Four horizontal strips make up each long side of an open wooden display crate. This part is used for the upper three.

- The four strips are equally wide and share a height of 180 mm, the lowest flush with the base and the highest flush with the rim.
- The gaps between them are equal: at least 10 mm for air, and under 30 mm so that goods stay in.
- Each strip laps over the ends of two end walls, 7 mm thick, with their outer faces 406 mm apart, and ends flush with them.
- An upright strip, 21 mm wide, is glued across the outside at each end.
- A second upright strip, 7 mm thick, covers the sawn ends at each corner, which makes the crate 420 mm long.
- At proof load a corner of the crate carries 50 N downwards. Assume that one strip may have to pass all of it into the end wall.
- Bare hands touch it; the rooms are dry.
- 120,000 a year, so every extra operation counts.

With 120,000 a year I want nothing but a planed strip cut to length. Pine does it, with the grain lengthwise and no knots where the ends are nailed.

A width of 36 mm gives four strips and three gaps of 12 mm in the 180 mm height. It also leaves room for two nails at each end, which stop the strip pivoting.

The thickness is 7 mm. The load doesn't settle it: 50 N on a section of about 250 mm² is only 0.2 MPa in shear. The length is 406 mm, so the ends finish flush with the end walls.

The long edges are rounded by 1 mm for the hands, in the planing. The ends stay square from the saw. The lap is only 7 mm long, so nails pass 3.5 mm from the end and could split it; the upright strip glued across should hold such a split shut.

The model, in OpenSCAD:

```openscad
// Slat, lying flat: its height in the crate runs along Y, from the lower edge at Y = 0.

$fn = 96;

LENGTH = 420;
BOARD_T = 7;  // all pine is planed to one thickness
EDGE_R = 1;  // long edges; the sawn ends stay square
SLAT_W = 36;
BODY_L = LENGTH - 2 * BOARD_T;
SLAT_L = BODY_L;

module slat() {
    // the profile's x and y become Y and Z, its extrusion runs along X
    rotate([90, 0, 90])
        linear_extrude(height = SLAT_L, center = true)
            offset(r = EDGE_R)
                offset(delta = -EDGE_R)
                    square([SLAT_W, BOARD_T]);
}

slat();
```
